A crank on the right flank of a hopping toy must rock a link, and this lever goes between them. The datum is the lever's fixed pivot, a 3 mm peg; y points aft, z up, and x outboard from the toy's centre plane.

The crank turns at 100 rpm about y 11.9, z −2.0. Its 3 mm pin has a throw of 4 mm and reaches from x = 13.3 to 17.4. With the pin at y 10.1, z −5.5, one end of the swing, the link's top must stand at y −8, z 0. The link has a 3.25 mm bore there, from x = 16.7 to 20.2. Between crank and body shell there is room from x = 13.3 to 16.6, and through the link's bore out to x = 22.

An overload clutch limits the crank to 90 mN m, which this side may have to take alone. A child drops the lever on its peg from outside. It runs dry. We need 150,000 a year.

Since the pin's distance from the pivot changes by 8 mm each turn, the lever takes it in a slot. The slot is 3.25 mm wide and leaves 0.4 mm beyond the pin at both ends.

It is moulded in acetal, which slides dry on the pegs. The plate is 2.7 mm thick, flat on its inner side where the mould parts, and the slot's mouth is chamfered there so that it finds the crank pin.

At mid-stroke the pin pushes with 90/4 = 23 N, 16.1 mm from the pivot: 362 N mm. Across the pivot hole the plate is 9.4 mm wide, with the hole 0.8 mm off its middle, and that gives 11 MPa.

The link turns on a 3 mm peg moulded on the outer face. It sees 362/8 = 45 N, centred 2.15 mm from its root, or 37 MPa. The slot's sides, 1.5 mm at the far end, bend harder, and toward the ends of the swing all loads rise: to be tested.

CAD program (OpenSCAD, mm):

```openscad
// Lever right. Its pivot is at y 27.5, z 44 here. It is drawn with outboard along +x, and mirrored to -x at the end.

$fn = 96;
eps = 0.01;

function polar(centre, radius, angle) = centre + radius * [cos(angle), sin(angle)];
function bearing(start, end) = atan2(end.y - start.y, end.x - start.x);
function span(start, end) = norm(end - start);

DRAFT = 1;
PLAY = 0.25;
LEAD_IN = 0.4;
PEG = 3;
MODULE = 0.5;
PINION_Z = 9;
WHEEL_Z = 29;
OUTPUT_Z = 33;
CROWN_AT = [20, 44];
LOWER_AT = polar(CROWN_AT, MODULE * (PINION_Z + WHEEL_Z) / 2, -32);
UPPER_AT = polar(LOWER_AT, MODULE * (PINION_Z + WHEEL_Z) / 2, 73);
CRANK_AT = polar(UPPER_AT, MODULE * (PINION_Z + OUTPUT_Z) / 2, -35);
THROW = 4;
CRANK_ANGLE = -118;
CRANK_PIN = polar(CRANK_AT, THROW, CRANK_ANGLE);
LEVER_AT = [27.5, 44];
LINK_TOP = [19.5, 44];
LEVER_X = [13.6, 16.3];
LINK_HUB = 20.2;
PEG_PROUD = 1.1;

function strip(start, end, wide) = [[start.x, start.y, wide / 2], [end.x, end.y, wide / 2]];

// Side views are (y, z), and rise along +x, the pull of most moulds.
module side_view() {
    rotate([90, 0, 90]) children();
}

// A belt outline round circles [a, b, radius] from one height to another, narrowing by its draft on the way.
module pad(circles, start, end, draft = DRAFT) {
    inset = abs(end - start) * tan(draft);
    hull()
        for (c = circles)
            translate([c[0], c[1], min(start, end)])
                cylinder(
                    h = abs(end - start),
                    r1 = c[2] - (end > start ? 0 : inset),
                    r2 = c[2] - (end > start ? inset : 0)
                );
}

// A round peg with a lead-in at its end.
module peg(at, d, start, end) {
    translate(at)
        rotate_extrude()
            polygon([
                [0, start - eps], [d / 2, start - eps], [d / 2, end - LEAD_IN],
                [d / 2 - LEAD_IN, end], [0, end]
            ]);
}

// A hole for a peg that comes from -x, with a lead-in.
module peg_hole(at, d, start, end) {
    r = d / 2;
    translate(at)
        rotate_extrude()
            polygon([
                [0, start - eps], [r + LEAD_IN + eps, start - eps], [r, start + LEAD_IN],
                [r, end + eps], [0, end + eps]
            ]);
}

LEVER_SLOT = [
    for (k = [-1, 1])
        polar(LEVER_AT, span(LEVER_AT, CRANK_AT) + k * (THROW + 0.3), bearing(LEVER_AT, CRANK_PIN))
];
near = LEVER_SLOT[0];
far = LEVER_SLOT[1];

module arm() {
    difference() {
        union() {
            pad([[LINK_TOP.x, LINK_TOP.y, 2.8], [far.x, far.y, 3.1], [LEVER_AT.x, LEVER_AT.y, 3.9]],
                LEVER_X[0], LEVER_X[1]);
            peg(LINK_TOP, PEG, LEVER_X[1], LINK_HUB + PEG_PROUD);
        }
        peg_hole(LEVER_AT, PEG + PLAY, LEVER_X[0], LEVER_X[1]);
        pad(strip(near, far, PEG + PLAY), LEVER_X[0] - eps, LEVER_X[1] + eps, 0);
        pad(strip(near, far, PEG + PLAY), LEVER_X[0] + LEAD_IN, LEVER_X[0] - eps, -45);
        pad(strip(polar(LEVER_AT, 3.3, bearing(LEVER_AT, LINK_TOP)),
                  polar(LEVER_AT, 5, bearing(LEVER_AT, LINK_TOP)), 1.2),
            LEVER_X[1] + eps, LEVER_X[1] - 0.8);
    }
}

mirror([1, 0, 0]) side_view() arm();
```
